A welded sign box of sheet steel, about 1.9 kg with its light, hangs flat against the front of an arcade machine's column, and this is the side by which it hangs. It fits inside a rim that leaves 497 x 95 mm with 14.5 mm corner radii. From the sign's centre, the column has 6.6 mm holes for M6 screws 150 mm to each side, driven from inside the column, and 25 mm below the centre a cable grommet whose 16 mm flange stands 2 mm proud of the column's face. The box is closed for good once welded, it may be pushed sideways with 250 N, and 120 are needed a year.

Because the box can't be opened again, its threads must be captive. Two 8.7 mm holes, 150 mm to each side of the centre, take self-clinching M6 nuts, pressed in from the sign's inner side before the front is welded on. Screws from inside the column then pull them against the sheet, and nothing shows outside. A sideways push of 250 N is 125 N for each M6, which is little.

The grommet would hold the sign off the column, so a 22 mm hole lies round it, with 3 mm of room on every side. The lead passes through the same hole, and 11.5 mm of sheet remains below it.

The rest is a plain 497 x 95 mm panel of 1.5 mm DC01, laser cut to fill the rim. It is welded in and powder coated with the threads masked.

The model, in FreeCAD:

```python
"""Marquee back."""

import FreeCAD as App
import Part
from FreeCAD import Vector

SHEET = 1.5
CLINCH = {4: (5.4, 7.9, 2), 5: (6.4, 8.7, 2), 6: (8.7, 11, 4), 8: (10.5, 12.7, 5.5)}  # self-clinching nuts: hole, body, height
GROMMET = (12, 8, 16)
FLEX_R = 16
MARQUEE = (500, 98, FLEX_R, 52)
MARQUEE_SCREWS, MARQUEE_LEAD = 300, -25


def grid(dx, dy, at=(0, 0)):
    """The corners of a rectangle; two points if dy is 0."""
    return [(at[0] + x, at[1] + y) for x in (-dx / 2, dx / 2) for y in sorted({-dy / 2, dy / 2})]


def flat(w, h, r, t, *holes):
    """A plate with round corners on z = 0; holes are (diameter, points)."""
    plate = Part.makeBox(w, h, t, Vector(-w / 2, -h / 2, 0))
    upright = [e for e in plate.Edges if abs(e.tangentAt(e.FirstParameter).z) > 0.99]
    plate = plate.makeFillet(r, upright)
    for d, points in holes:
        plate = plate.cut([Part.makeCylinder(d / 2, t, Vector(x, y, 0)) for x, y in points])
    return plate


def lid(box, *holes):
    """The face or back that is welded inside a rim."""
    return flat(box[0] - 2 * SHEET, box[1] - 2 * SHEET, box[2] - SHEET, SHEET, *holes)


result = lid(MARQUEE, (CLINCH[6][0], grid(MARQUEE_SCREWS, 0)), (GROMMET[2] + 6, [(0, MARQUEE_LEAD)]))
Part.show(result)
```
